- Slides between a steering column's crash carriage and the bracket's rail; it must also guide the carriage sideways.
- Datum: rail top z = 0; y outward from the column's middle; x from the arm's middle.
- Rail, cast aluminium: top from y = 47.5 to a wall at 54. Its inner edge leans to y = 47.4 at 3 mm down and has a 1 mm corner radius. The rail is broken from x = -9 to 9 and ends at x = 96; in a crash the carriage slides toward +x.
- Carriage arm, cast aluminium, 110.5 long: it bears 2 mm above the rail, on an outer wall from y = 48.7 to 53.4 and on a 6 mm end wall at each end. Between the end walls it is hollow from y = 38.3 to 48.7, narrowing upward by 1.5° a side. Inward of the rail the end walls reach down to 10 mm below its top. The end walls' root radius runs out at y = 48.7.
- Load: about 1.6 kN at one end. One slide of 60 mm in a crash, greased.
- 50,000 a year, two per column.

Bare aluminium on aluminium could gall just when the carriage must slide, so the shoe is moulded in acetal. It is a 2 mm plate that fills the gap between arm and rail.

The load sits at the arm's ends. An outer strip therefore runs 6 mm past the plate at each end, 109.5 mm in all, so that the end walls stand on plastic too. The strip starts at y = 49, just clear of the walls' root radius.

Two ribs, 2 mm wide and 3 mm high, do the locating. The lower one runs along the rail's edge with 0.15 to 0.2 mm of room and guides the carriage. The upper one stands in the arm's hollow, 0.04 mm from its outer wall, and keeps the shoe from moving outward. When the rail's edge pushes the lower rib inward, the plate's inner edge meets the hollow's inner wall after 0.09 mm and takes the force. The end walls, which reach down beside the rail, take the shoe along by the plate's ends, with 0.24 mm of room at each. Both ribs stop 2 mm short of the plate's ends. The shape is the same end for end, so one mould serves both sides, with the shoe turned round.

CAD program (CadQuery, mm):

```python
"""Slide shoe. It lies between rail and arm, centred on x = 0. The lower rib runs along the rail's edge, the upper one sticks in the arm."""

import cadquery as cq

DRAFT = 1.5
SHOE_T, SHOE_RIB = 2, (2, 3)
RAIL_Y = 47
CHEEK = (32.5, 38)
ARM_X = (-116.5, -6)
ARM_Y = (49, 53.7)  # 10 mm below the rail's top; the arm's draft brings both in by 0.3 where it bears on the shoe
ARM_END = 6


def drafted(half, ys, r, z0, z1, angle=DRAFT):
    """An oblong with corner radius r, extruded from z0 to z1, narrowing on its way."""
    oblong = cq.Sketch().rect(2 * half, ys[1] - ys[0]).vertices().fillet(r)
    return (
        cq.Workplane("XY", origin=(0, (ys[0] + ys[1]) / 2, z0))
        .placeSketch(oblong)
        .extrude(z1 - z0, taper=angle)
    )


SHOE_X, SHOE_Y = (ARM_X[0] + ARM_END + 0.5, ARM_X[1] - ARM_END - 0.5), (CHEEK[1] + 0.35, ARM_Y[1] - 0.4)
SHOE_EDGE, SHOE_LEG = RAIL_Y + 0.3, ARM_Y[0] - 0.35  # the outer faces of its lower and upper rib

(width, high), half = SHOE_RIB, (SHOE_X[1] - SHOE_X[0]) / 2

result = (
    drafted(half, SHOE_Y, 2, 0, SHOE_T)
    .union(drafted(half + ARM_END, (ARM_Y[0], SHOE_Y[1]), 1, 0, SHOE_T))  # the arm's end walls stand on this strip
    .union(drafted(half - 2, (SHOE_EDGE - width, SHOE_EDGE), 0.5, 0, -high))
    .union(drafted(half - 2, (SHOE_LEG - width, SHOE_LEG), 0.5, SHOE_T, SHOE_T + high))
)
```
